This is the fork that joins the left foot's hinge to the tilt hinge in front of the shin; it carries 21 N m and spans an ankle 75 mm wide. From the ankle's centre, x runs outward along the hinge. A separate gear arm closes against it at x = −45. Ahead of the hinge lie a 6 mm stop pin (17 mm), two 8 mm idler pins (35.6 and 58.75 mm) and, at 79.15 mm, a 24 × 6 mm bearing in line with a gearmotor 26 mm across and 97 mm long, with an 11 mm pilot and four M2.5 threads on a 19 mm circle. The hinge pins turn in two bushes, 14 mm outside and 4 mm long. The outer foot upright fills x = 52 to 58, and a 25 mm sensor board sits at x = 61.5. The tilt hinge's plate bolts on in front, turned 20° inward, its plane 115 mm from the centre; the tilt axis passes through a point 7.5 mm outward of the centre and 8 mm below it. Toward the ankle, the inner arm carries a 2 mm pad and the outer arm a 2.5 mm cap over its hinge pin. A lid closes the outer arm at x = 66.5, and a cover the beam's pocket. Two are made a year.

Two a year won't repay a casting pattern, so the fork is milled from a 6061 billet.

The motor's housing is the crossbeam. A 26.5 mm bore from the outer side holds the motor in a beam 32 mm high, with 2.75 mm of metal above and below and about 1.9 mm at the thinnest place, toward the ankle. The motor's face bears on a web at the inner end.

The inner arm is only a 4 mm wall, since the gear arm bolted to it adds depth. It joins the beam with a 10 mm radius. The outer arm is 19 mm thick and slotted 7 mm wide, which leaves the 6 mm upright 0.5 mm on each side. The arms stand 88.5 mm apart; the pad and the cap leave 84 mm open for the 75 mm ankle.

Both bush seats are reamed in one pass, so the hinge pins line up. Pockets in the beam and the outer arm lead the wires to the motor and the sensor board. The beam's edges toward the ankle are rounded to 12 mm.

CAD program (build123d, mm):

```python
"""Yoke left. From the ankle's centre, x runs outward along the hinge, -y ahead to the tilt hinge, and z up."""

import functools
from collections import namedtuple
from math import asin, atan2, cos, degrees, hypot, radians, sin
from build123d import *

TILT_X, TILT_Z, TILT_SKEW = 7.5, -8, 20  # the tilt axis in the yoke
PITCH = {2: 0.4, 2.5: 0.45, 3: 0.5, 4: 0.7, 5: 0.8}
CLEAR = {2: 2.4, 2.5: 2.9, 3: 3.4, 4: 4.5}
LEAD_IN = 0.4
RACE_FIT = 0.015
DOWEL_FIT = 0.02
PRESS = 0.04
THREAD_DEPTH = 5.5  # of the blind M3 holes for the lid and the cover; every screw without a lock nut is set with medium thread lock
NEEDLE = (8, 12, 8)  # HK0808, in the idler gears; its bore is the idler pins' diameter
MOTOR_SCREW_ROOM = 4.8
FACET_Y = -118
NOSE_EAR = (39, -1)
NOSE_SCREWS = [(-20.5, -3.5), (-20.5, 18), (20.5, -3.5), (16, 18)]
YOKE_H, ARM_FACE, ARM_WALL, GEAR_ROOM = 32, -58, 4, 9
BEAM_REAR, ARCH_ROUND, ARCH_CORNER, WALL_ROOT = -64, 12, 5, 10
WALL_ROUND = 3
WALL_ROUND_END = -36
OUTER_ARM = (47.5, 66.5)
OUTER_FRONT = -101
FACET_END = 49
FORK_GAP, FORK_END, ROUND_END = 7, -19, -36
FLEX_MODULE = 1.25
FLEX_PINION_Z = 12
IDLER_Z = {"rear": 17, "front": 20}
FLEX_SECTOR_Z = 40
FLEX_SHIFT = 0.3
FLEX_MOTOR_PCD = 19
FLEX_MOTOR_PILOT = 11
FLEX_MOTOR_BORE = 26.5
FLEX_MOTOR_WEB = 5
HUB_BEARING = (12, 24, 6, 15.8)
ANKLE_BUSH = (12, 14, 4)
SHIM_T = 0.5
PIVOT_CAP_PCD = 22
ACCESS_D = 4  # ways for the driver to the screws inside the yoke
STOP_R = 17
STOP_D = 6
WALL_SCREWS = [(-46, z) for z in (-12.3, 12.3)]
BEAM_POCKET, BEAM_POCKET_FLOOR = [(-10, -95), (-10, -116.5), (12, -117), (28, -116.5), (71, -95)], -6
MOTOR_WAY, MOTOR_WAY_FLOOR = [(48, -85), (48, -106), (63.5, -98.5), (63.5, -85)], 0  # a sill keeps water from the motor
COVER_SCREWS = [(-14.5, -98), (40, -91.5)]
YOKE_CLAMP = (20, -105.8)
DRAIN = (55, -99)
DRAIN_D = 2.5
ARM_POCKET, ARM_POCKET_R, LEAD_WAY, LEAD_WAY_FRONT = ((-58, -23), 18, 52), 4.5, (7, 61.5), -98
SENSOR_D = 25
SENSOR_X = 61.5
SENSOR_ROOM = 15
SENSOR_SCREW_R = 10.2
LID_SCREWS = [(-96, -11.5), (-63, 11.5), (-63, -11.5), (-15, 12), (-15, -12)]
ARM_BACK = ARM_FACE + ARM_WALL + GEAR_ROOM
WALL_BACK = ARM_BACK + ARM_WALL
FORK_X = OUTER_ARM[0] + ARM_WALL
HUB_END = ARM_BACK + HUB_BEARING[2]
FLEX_MOTOR_X = HUB_END + SHIM_T + FLEX_MOTOR_WEB
IDLER_Y = [-FLEX_MODULE * (FLEX_SECTOR_Z + IDLER_Z["rear"]) / 2, -FLEX_MODULE * (FLEX_SECTOR_Z + 2 * IDLER_Z["rear"] + IDLER_Z["front"]) / 2]
FLEX_MOTOR_Y = IDLER_Y[1] - round(FLEX_MODULE * ((IDLER_Z["front"] + FLEX_PINION_Z) / 2 + FLEX_SHIFT), 1)
Hole = namedtuple("Hole", "at way d depth kind mouth")


def holes(places, way, d, depth, kind="drill", mouth=0):
    """Holes that enter at places and run along way. kind: drill, flat, ream, bore, tap (through) or blind (tapped); mouth: a 90 degree countersink."""
    return [Hole(Vector(at), Vector(way).normalized(), d, depth, kind, mouth) for at in places]


def core_depth(hole):
    return hole.depth + 2.5 * PITCH[hole.d]


def cut(table):
    """Cuts a table of holes into the part that is being built."""
    up = (Align.CENTER, Align.CENTER, Align.MIN)
    for hole in table:
        with Locations(Plane(hole.at, z_dir=hole.way).location):
            Cylinder(hole.d / 2, hole.depth, align=up, mode=Mode.SUBTRACT)
            if hole.kind == "blind":
                Cylinder((hole.d - PITCH[hole.d]) / 2, core_depth(hole), align=up, mode=Mode.SUBTRACT)
            if hole.mouth:
                Cone(hole.mouth / 2, hole.d / 2, (hole.mouth - hole.d) / 2, align=up, mode=Mode.SUBTRACT)


def polar(r, angle, about=(0, 0)):
    return about[0] + r * cos(radians(angle)), about[1] + r * sin(radians(angle))


def circle_of(pcd, about=(0, 0)):
    return [polar(pcd / 2, 45 + 90 * k, about) for k in range(4)]


def face_of(corners):
    """A face through corners (x, y) or (x, y, radius)."""
    with BuildSketch() as sketch:
        with BuildLine():
            Polyline([c[:2] for c in corners], close=True)
        make_face()
        for corner in corners:
            if len(corner) > 2:
                fillet(sketch.vertices().sort_by_distance((*corner[:2], 0))[0], corner[2])
    face = sketch.face()
    return face if face.normal_at().Z > 0 else -face


def handed(part, hand, about=Plane.YZ):
    return part if hand > 0 else mirror(part, about)


def point(frame, *at):
    return (frame * Pos(*at)).position


NOSE_ON_YOKE = Pos(TILT_X, 0, TILT_Z) * Rot(0, 0, -TILT_SKEW)
X = Vector(1, 0, 0)
Z = Vector(0, 0, 1)


def strap_run(wheels):
    """The straights of a cutter's way round wheels (x, y, radius); a positive radius turns left, 0 is a bare point."""
    run = []
    for (ax, ay, ar), (bx, by, br) in zip(wheels, wheels[1:]):
        way = atan2(by - ay, bx - ax) - asin((br - ar) / hypot(bx - ax, by - ay))
        left = Vector(-sin(way), cos(way))
        run.append((Vector(ax, ay) - left * ar, Vector(bx, by) - left * br, degrees(way)))
    return run


def facet_y(x):
    """The face that carries the nose plate."""
    return (FACET_Y + (TILT_X - x) * sin(radians(TILT_SKEW))) / cos(radians(TILT_SKEW))


def on_facet(places):
    return [point(NOSE_ON_YOKE, x, FACET_Y, z) for x, z in places]


INTO_FACET = Vector(*polar(1, 90 - TILT_SKEW))
APEX = on_facet([(FACET_END, 0)])[0]
PIVOT, PINION, STOP = [(0, 0)], [(FLEX_MOTOR_Y, 0)], [(-STOP_R, 0)]
IDLERS = [(y, 0) for y in IDLER_Y]
FLEX_MOTOR_SCREWS = circle_of(FLEX_MOTOR_PCD, PINION[0])
SENSOR_SCREWS = [(0, s * SENSOR_SCREW_R) for s in (-1, 1)]
ARCH_TOOL = ARCH_CORNER + ARCH_ROUND
ROUNDINGS = {  # radius, the cutter's pilot, and its way, with the metal on the right
    "arch": (ARCH_ROUND, ARCH_CORNER, [(WALL_BACK + ARCH_TOOL + 1, BEAM_REAR + ARCH_CORNER), (OUTER_ARM[0] - ARCH_CORNER, BEAM_REAR + ARCH_CORNER), (OUTER_ARM[0] - ARCH_CORNER, ROUND_END)]),
    "gear wall": (WALL_ROUND, WALL_ROUND, [(WALL_BACK + WALL_ROUND, YOKE_H / 2), (WALL_BACK + WALL_ROUND, WALL_ROUND_END)]),
}
MOTOR_SCREW_X = FLEX_MOTOR_X - FLEX_MOTOR_WEB / 2


def across(x, places):
    """Places (y, z) of an arm, at that x."""
    return [(x, y, z) for y, z in places]


YOKE_HOLES = (
    holes(across(OUTER_ARM[1], PINION), -X, FLEX_MOTOR_BORE, OUTER_ARM[1] - FLEX_MOTOR_X, "flat")
    + holes(across(OUTER_ARM[1], PIVOT), -X, SENSOR_D + 1, OUTER_ARM[1] - SENSOR_X, "flat")
    + holes(across(OUTER_ARM[1], PIVOT), -X, SENSOR_ROOM, OUTER_ARM[1] - FORK_X - FORK_GAP + 1, "flat")
    + holes(across(SENSOR_X, SENSOR_SCREWS), -X, 2, SENSOR_X - FORK_X - FORK_GAP, "tap")
    + holes(across(SENSOR_X, circle_of(PIVOT_CAP_PCD)), -X, CLEAR[3], SENSOR_X - FORK_X - FORK_GAP)  # the way for drill and tap to the cap's holes
    + holes(across(FORK_X, circle_of(PIVOT_CAP_PCD)), -X, 2.5, ARM_WALL, "tap")
    + holes(across(OUTER_ARM[1], LID_SCREWS), -X, 3, THREAD_DEPTH, "blind")
    + holes(across(OUTER_ARM[1], WALL_SCREWS), -X, ACCESS_D, OUTER_ARM[1] - OUTER_ARM[0])
    + holes([(*YOKE_CLAMP, BEAM_POCKET_FLOOR)], -Z, 3, YOKE_H / 2 + BEAM_POCKET_FLOOR, "tap")
    + holes([(*DRAIN, -YOKE_H / 2)], Z, DRAIN_D, YOKE_H / 2 + BEAM_POCKET_FLOOR)
    + holes([(*at, YOKE_H / 2) for at in COVER_SCREWS], -Z, 3, THREAD_DEPTH, "blind")
    + holes(across(ARM_BACK, PINION), X, HUB_BEARING[1] - RACE_FIT, HUB_BEARING[2], "bore", HUB_BEARING[1] + 2 * LEAD_IN)
    + holes(across(HUB_END, PINION), X, HUB_BEARING[1] - 2.5, SHIM_T, "flat")
    + holes(across(HUB_END, PINION), X, FLEX_MOTOR_PILOT, FLEX_MOTOR_X - HUB_END, "ream")
    + holes(across(HUB_END, FLEX_MOTOR_SCREWS), X, MOTOR_SCREW_ROOM, MOTOR_SCREW_X - HUB_END, "flat")
    + holes(across(MOTOR_SCREW_X, FLEX_MOTOR_SCREWS), X, CLEAR[2.5], FLEX_MOTOR_X - MOTOR_SCREW_X)
    + holes(across(ARM_BACK, IDLERS), X, NEEDLE[0] - PRESS, ARM_WALL + WALL_ROOT - 3, "ream", NEEDLE[0] + 2 * LEAD_IN)
    + holes(across(ARM_BACK, PIVOT), X, ANKLE_BUSH[1], FORK_X - ARM_BACK, "ream", ANKLE_BUSH[1] + 2 * LEAD_IN)  # both seats in line
    + holes(across(ARM_BACK, circle_of(PIVOT_CAP_PCD)), X, ACCESS_D, ARM_WALL)
    + holes(across(ARM_BACK, WALL_SCREWS), X, CLEAR[3], ARM_WALL)
    + holes(across(ARM_BACK, STOP), X, STOP_D - DOWEL_FIT, ARM_WALL, "ream", STOP_D + 2 * LEAD_IN)
    + holes(on_facet(NOSE_SCREWS[2:]), INTO_FACET, 4, 9.5, "blind")
    + holes(on_facet([NOSE_EAR]), INTO_FACET, 3, 7, "blind")
)


def arm_side(front):
    """An arm seen along the flexion axis: round about the ankle, square at front."""
    with BuildSketch() as side:
        Circle(YOKE_H / 2)
        Rectangle(-front, YOKE_H, align=(Align.MAX, Align.CENTER))
    return side.sketch


def rounding(radius, pilot, path):
    """What rounds an upper edge of the yoke. Along the arch it makes the beam a barrel about its motor."""
    with BuildSketch(Plane.XZ) as half:
        with Locations((0, YOKE_H / 2 - radius)):
            Rectangle(pilot + radius, radius, align=Align.MIN)
        with Locations((pilot + radius, YOKE_H / 2 - radius)):
            Circle(radius, mode=Mode.SUBTRACT)
    with BuildPart() as sweep:
        for x, y in path:
            revolve(Pos(x, y) * half.sketch, Axis((x, y, 0), Z))
        for start, end, way in strap_run([(x, y, 0) for x, y in path]):
            extrude(Pos(start) * Rot(0, 0, way - 90) * half.sketch, (end - start).length, dir=end - start)
    return sweep.part


def yoke_plan():
    """From above: the gear wall, the beam with its facet, and the outer arm with its fork."""
    r = YOKE_H / 2
    return face_of([(ARM_BACK, r), (ARM_BACK, facet_y(ARM_BACK)), (APEX.X, APEX.Y), (OUTER_ARM[1], OUTER_FRONT), (OUTER_ARM[1], r), (FORK_X + FORK_GAP, r), (FORK_X + FORK_GAP, FORK_END, 3.2), (FORK_X, FORK_END, 3.2), (FORK_X, r),
                    (OUTER_ARM[0], r), (OUTER_ARM[0], BEAM_REAR, ARCH_CORNER), (WALL_BACK, BEAM_REAR, WALL_ROOT), (WALL_BACK, r)])


def beam_pocket(corners):
    return face_of([(*at, 4.2) for at in corners])


@functools.cache
def make_yoke(hand):
    if hand < 0:
        return handed(make_yoke(1), hand)
    (near, far), high, floor = ARM_POCKET
    with BuildPart() as yoke:
        extrude(yoke_plan(), YOKE_H / 2, both=True)
        extrude(Plane.YZ * arm_side(APEX.Y - 1), 100, both=True, mode=Mode.INTERSECT)
        for edge in ROUNDINGS.values():
            upper = rounding(*edge)
            add([upper, upper.mirror(Plane.XY)], mode=Mode.SUBTRACT)
        extrude(Pos(0, 0, BEAM_POCKET_FLOOR) * beam_pocket(BEAM_POCKET), YOKE_H, mode=Mode.SUBTRACT)
        extrude(Pos(0, 0, MOTOR_WAY_FLOOR) * beam_pocket(MOTOR_WAY), YOKE_H, mode=Mode.SUBTRACT)
        with BuildSketch(Plane.YZ.offset(floor)):
            with Locations(((near + far) / 2, 0)):
                RectangleRounded(far - near, high, ARM_POCKET_R)
        extrude(amount=YOKE_H, mode=Mode.SUBTRACT)
        with BuildSketch(Plane.YZ.offset(LEAD_WAY[1])):
            with Locations((LEAD_WAY_FRONT / 2, 0)):
                SlotOverall(-LEAD_WAY_FRONT, LEAD_WAY[0])
        extrude(amount=YOKE_H, mode=Mode.SUBTRACT)
        cut(YOKE_HOLES)
    return yoke.part


result = make_yoke(1)
```
